In a climbing robot a vibrating circuit board is bolted up against the middle of a flat spring, and something must keep its solder joints off the spring's moving arms. The joints stand 0.2 mm above the board, and at one end of the travel the arms come 0.3 mm down toward it. Spring and board are clamped over a cross of 5.4 mm wide bars, with M2 studs at (0, ±6.75) from its centre, a 2 mm peg at (5, 0) and a 2.2 mm screw at (-5, 0); the joint shakes with 2 N at 200 Hz, and ten are needed a year.

Joints and arms together take 0.2 + 0.3 = 0.5 mm. A 0.6 mm sheet leaves 0.1 mm between them at the end of the travel.

One plate does this better than four loose washers: it can't be left out at one hole, and it supports the board over the whole joint. It repeats the cross of the clamped faces, 18.9 mm along the studs and 15.4 mm the other way, so nothing reaches under the arms.

The material is acetal, which insulates the board's tracks. The laser cuts outline and holes in one go. The holes are 2.2 mm for studs and peg, and 2.4 mm for the screw. The inner corners of the cross have a 0.8 mm radius.

CAD program (FreeCAD, mm):

```python
"""Stand-off."""

import math
import FreeCAD as App
import Part
from FreeCAD import Vector

SIDES = (1, -1)
SPRING_ROOT_R = 0.8
PLATFORM_W = 5.4  # of the bars of its cross
CLEAR_D = 2.4  # for the 2.2 mm screw
M2_CLEAR = 2.2
STUD_PITCH = 13.5
STUDS = [(0, side * STUD_PITCH / 2) for side in SIDES]
STAND_OFF = 0.6  # plate between the board and the spring
YOKE_PIN_X = 5  # from the centre to the peg on one side, and to the screw on the other


def bar(pitch):
    """A round-ended bar along X, with its end centres pitch apart."""
    x, r = pitch / 2, PLATFORM_W / 2
    outline = Part.Wire([
        Part.LineSegment(Vector(-x, -r, 0), Vector(x, -r, 0)).toShape(),
        Part.Arc(Vector(x, -r, 0), Vector(x + r, 0, 0), Vector(x, r, 0)).toShape(),
        Part.LineSegment(Vector(x, r, 0), Vector(-x, r, 0)).toShape(),
        Part.Arc(Vector(-x, r, 0), Vector(-x - r, 0, 0), Vector(-x, -r, 0)).toShape(),
    ])
    return Part.Face(outline).extrude(Vector(0, 0, STAND_OFF))


def platform():
    """The cross of the clamped faces: studs along Y, peg and screw along X."""
    stud_bar = bar(STUD_PITCH).rotated(Vector(0, 0, 0), Vector(0, 0, 1), 90)
    cross = stud_bar.fuse(bar(2 * YOKE_PIN_X)).removeSplitter()
    roots = [
        e for e in cross.Edges
        if abs(e.CenterOfMass.z - STAND_OFF / 2) < 1e-6
        and math.hypot(e.CenterOfMass.x, e.CenterOfMass.y) < YOKE_PIN_X
    ]
    return cross.makeFillet(SPRING_ROOT_R, roots)


def platform_holes():
    holes = [
        Part.makeCylinder(M2_CLEAR / 2, STAND_OFF + 2, Vector(x, y, -1))
        for x, y in STUDS + [(YOKE_PIN_X, 0)]
    ]
    holes.append(Part.makeCylinder(CLEAR_D / 2, STAND_OFF + 2, Vector(-YOKE_PIN_X, 0, -1)))
    return holes


cross, holes = platform(), platform_holes()
stand_off = cross.cut(holes)

result = stand_off
Part.show(result)
```
